Four of these stand a 110 g toy aircraft on the floor, with up to 10 g of payload, and take the first knock of each landing, on smooth floors and dry lawns. Each fits a 3.2 mm hole in a plastic housing whose underside lies 3.2 mm above the floor and is flat out to 3 mm from the hole's middle, except on one side, where it starts to rise gently after 1.7 mm; the wall there is 1.07 mm thick, with a flat seat 4.6 mm across on its inner side. A motor's end cap sits 6.6 mm above the floor, right over the hole, and must not be touched, and the foot is pushed in by hand from below and has to stay in, 400,000 a year.

A foot that grips the floor, softens a landing and goes in by hand should be rubber. I press it in natural rubber, in a mould that parts at the shoulder, and the barb strips out because it gives.

The pad is 6 mm across, so the flat of the housing backs most of it, and 3.2 mm high to fill the gap to the floor. Its lower edge is rounded 1.8 mm. At rest each foot carries only 0.12 x 9.81 / 4 = 0.3 N.

The stem fills the 3.2 mm hole and is as long as the wall is thick, so shoulder and barb close on the wall without play. The barb is 4.4 mm across, 0.6 mm wider than the hole all round, and fits the 4.6 mm seat. Above it the stem tapers, which leads it into the hole. It ends at 6.3 mm, 0.3 mm short of the motor, so the motor's weight never rests on the foot.

The part in CadQuery (millimetres):

```python
"""Foot."""

import cadquery as cq

ROTOR_R = 115
GEAR_CENTRES = 12.7
MOTOR_R = ROTOR_R - GEAR_CENTRES
ARM_ROOT = 34
LENS_ROWS = [(ARM_ROOT, 9.6, 7, 2.5, 19.5), (42, 8.2, 5.7, 2.5, 19.4), (50, 7, 4.6, 2.4, 18.7), (58, 6, 3.7, 2.3, 17.3), (70, 5, 2.6, 2.1, 14.3),
             (78, 4.6, 2.3, 1.9, 12.1), (85, 4.6, 2.4, 1.9, 9.7), (90, 4.9, 2.9, 2, 7.6), (94, 5.2, 3.3, 2.1, 5.5), (97, 5.45, 3.5, 2.2, 3.9),
             (99.3, 5.55, 3.5, 2.2, 3.2), (MOTOR_R, 5.55, 3.5, 2.2, 3.2)]
LENS_WALL = 1.05
FOOT_D = 6
FOOT_H = LENS_ROWS[-1][4]
FOOT_STEM_D, FOOT_BARB_D, FOOT_BARB_H, FOOT_TIP = 3.2, 4.4, 0.7, 6.3


def turned(profile, at=0.0):
    """A solid of revolution through (radius, z) points, about the upright axis at x = at."""
    return cq.Workplane("XZ", origin=(at, 0, 0)).polyline(profile).close().revolve(360, (0, 0, 0), (0, 1, 0))


neck, r, barb = FOOT_H + LENS_WALL + 0.02, FOOT_STEM_D / 2, FOOT_BARB_D / 2
foot = (
    cq.Workplane("XY")
    .circle(FOOT_D / 2)
    .extrude(FOOT_H)
    .faces("<Z")
    .edges()
    .fillet(1.8)
    .union(turned([(0, FOOT_H), (r, FOOT_H), (r, neck), (barb, neck), (barb, neck + FOOT_BARB_H), (r - 0.3, FOOT_TIP), (0, FOOT_TIP)]))
)

result = foot
```
